- Hand lever at the side of a pump head; opens and shuts its tube clamp through 120°.
- Datum: pivot axis, mm.
- It drives a shaft end Ø6.96 × 6 long with flats 5.46 apart, upright when shut. The shaft end starts 0.3 off the recess floor.
- The recess is 6 deep and open to the front. Its rear wall is 7.5 behind the pivot.
- Shut stop: a face from 28.3 forward, 50.5 down, to 25.7 forward, 48.2 down.
- Open stop: a face rising forwards at 30°, ending 37 forward and 67 up.
- The pump's front is 40 forward of the pivot; the bench is 77 below.
- Closing takes up to 1.7 N·m with dry pivots; the hand may give 30 N.
- No play on the shaft is allowed.
- Wiped with 70 % ethanol. 300 a year.

1.7 N·m at 30 N needs an arm of at least 57 mm. The grip is placed so that the hand pulls 79 mm from the pivot, which brings the force down to 22 N.

The lever is milled from 6061 to 6 mm thick, tumbled and anodised. From a 7 mm radius hub the arm runs forwards and down, tapering from about 14 to 5 mm, then turns straight down into a grip 4.5 mm wide. The grip ends 2 mm above the bench and 0.5 mm behind the pump's front. The arm's rear edge lies on the shut stop, and the grip's front edge meets the open one.

Flats in the bore carry the torque. A slit and an M3 cross screw draw the hub in on the shaft, but don't take out all the play: the slit is closed at both ends, and at about 1.6 kN the screw brings the bore's flats only some 0.03 mm nearer, of the 0.04 mm needed. So the shaft end is also bonded in the bore with retaining compound, which fills the rest; the screw is tightened while it is wet. The slit is 1.6 mm wide so that a cutter can make it, and ends in a 3.5 mm hole. Beside the screw hole the two cheeks see about 60 MPa at 30 N.

The part in CadQuery (millimetres):

```python
"""Lever."""

import cadquery as cq

HUB_R = 7
LEVER_T = 6
LEVER_FRONT = [(-HUB_R, 0), (-HUB_R, -14.5), (-39.5, -54), (-39.5, -75)]
LEVER_BACK = [(-35, -75), (-35, -56.5), (HUB_R, -19), (HUB_R, 0)]
STUB_D = 7
STUB_FLATS = 5.5
SLIT_W, SLIT_L, SLIT_END_D, CLAMP_Z = 1.6, 14.5, 3.5, -9
CORNER_R = 3.2


def near(body, *points):
    """The edges across the lever's thickness at the given outline corners."""
    return body.newObject(
        [
            body.edges(cq.selectors.NearestToPointSelector((LEVER_T / 2, y, z))).val()
            for y, z in points
        ]
    )


lever = (
    cq.Workplane("YZ")
    .polyline(LEVER_FRONT + LEVER_BACK)
    .threePointArc((0, HUB_R), (-HUB_R, 0))
    .close()
    .extrude(LEVER_T)
)
lever = near(lever, *LEVER_FRONT[1:3], LEVER_BACK[1]).fillet(CORNER_R)
lever = near(lever, LEVER_BACK[2]).fillet(HUB_R)
lever = near(lever, LEVER_FRONT[3], LEVER_BACK[0]).fillet(1)

stub = (
    cq.Workplane("YZ")
    .circle(STUB_D / 2)
    .extrude(LEVER_T)
    .intersect(cq.Workplane("YZ").rect(STUB_FLATS, STUB_D).extrude(LEVER_T))
)
slit = (
    cq.Workplane("YZ")
    .center(0, -SLIT_L / 2)
    .rect(SLIT_W, SLIT_L)
    .extrude(LEVER_T)
)
slit_end = cq.Workplane("YZ").center(0, -SLIT_L).circle(SLIT_END_D / 2).extrude(LEVER_T)
lever = lever.cut(stub).cut(slit).cut(slit_end)

screw = cq.Workplane("XZ", origin=(LEVER_T / 2, -HUB_R, CLAMP_Z))
lever = lever.cut(screw.circle(3 / 2).extrude(-2 * HUB_R))
lever = lever.cut(screw.circle(3.2 / 2).extrude(-HUB_R))

result = lever
```
